The fine-focus drive of a microscope ends in this wheel, which turns the sleeve whose pinion lifts the stage. It sits on the sleeve's 8 mm steel journal and must turn 3.5 times slower than the steel pinion that drives it, which has 12 teeth of module 0.4 and 20 degrees, a profile shift of +0.3 and its axis 10.8 mm away; counted outward from the end face of the sleeve's fixed bush, the journal keeps its full diameter to 6.2 mm, the pinion's teeth cover 3.2 to 6.9 mm, and the web of a knob limits the space at 6.7 mm. A slipping clutch holds the torque to 300 N mm, the gears are greased and turned by hand inside the knob, and the yearly quantity is 20,000.

A ratio of 3.5 on 12 teeth gives 42. The pinion's shift of +0.3 is matched by -0.3 here, which keeps the axes at 10.8 mm and makes the wheel 17.4 mm over its tips.

The toothed rim is 3 mm wide and lies wholly within the pinion's length. At 300 N mm the tooth force is 300 / 8.4 = 36 N; with a form factor of about 0.4, the root sees 36 / (3 x 0.4 x 0.4) = 75 MPa. Brass C360 bears that, runs well against a steel pinion and cuts cleanly at so small a module. The blank is turned and its bore reamed, then the teeth are hobbed.

The bore is 7.97 mm, a press fit of 0.03 mm on the journal, so no key is needed. A 12 mm hub on the bush side doubles the grip to 6 mm. It ends 0.2 mm from the fixed bush, and the rim stays 0.5 mm from the knob's web, so neither rubs.

The model, in CadQuery:

```python
"""Sun gear. z points outward, and the end face of the fixed bush is at z = 26.3."""

from math import acos, cos, degrees, pi, radians, sin, tan
import cadquery as cq

MODULE, BACKLASH = 0.4, 0.05
PINION_JOURNAL = 8
WHEEL = (42, -0.3)
SUN_Z = (29.5, 32.5)


def polar(r, angle):
    return r * cos(radians(angle)), r * sin(radians(angle))


def gear(plane, teeth, shift=0):
    """Involute outline at 20 degrees, with a tooth on +x."""
    pitch_r = MODULE * teeth / 2
    base, root, tip = pitch_r * cos(radians(20)), pitch_r + MODULE * (shift - 1.25), pitch_r + MODULE * (shift + 1)
    low = max(base, root + 0.1)
    middle = (low + tip) / 2

    def involute(r):
        a = acos(min(1, base / r))
        return tan(a) - a

    def half(r):
        thickness = MODULE * (pi / 2 + 2 * shift * tan(radians(20))) - BACKLASH
        return degrees(thickness / (2 * pitch_r) + involute(pitch_r) - involute(r))

    def side(r, way, k):
        return polar(r, k * 360 / teeth + way * half(max(r, low)))

    profile = plane.moveTo(*side(root, -1, 0))
    for k in range(teeth):
        if k:
            profile = profile.lineTo(*side(root, -1, k))
        profile = (
            profile.lineTo(*side(low, -1, k))
            .threePointArc(side(middle, -1, k), side(tip, -1, k))
            .lineTo(*side(tip, 1, k))
            .threePointArc(side(middle, 1, k), side(low, 1, k))
            .lineTo(*side(root, 1, k))
        )
    return profile.close()


SUN_BORE = PINION_JOURNAL - 0.03
SUN_HUB = SUN_Z[0] - 3

hub = cq.Workplane("XY", origin=(0, 0, SUN_HUB)).circle(12 / 2).extrude(SUN_Z[0] - SUN_HUB)

wheel = (
    gear(cq.Workplane("XY", origin=(0, 0, SUN_Z[0])), *WHEEL)
    .extrude(SUN_Z[1] - SUN_Z[0])
    .union(hub)
    .faces("<Z")
    .workplane(origin=(0, 0, SUN_HUB))
    .hole(SUN_BORE)
)

result = wheel
```
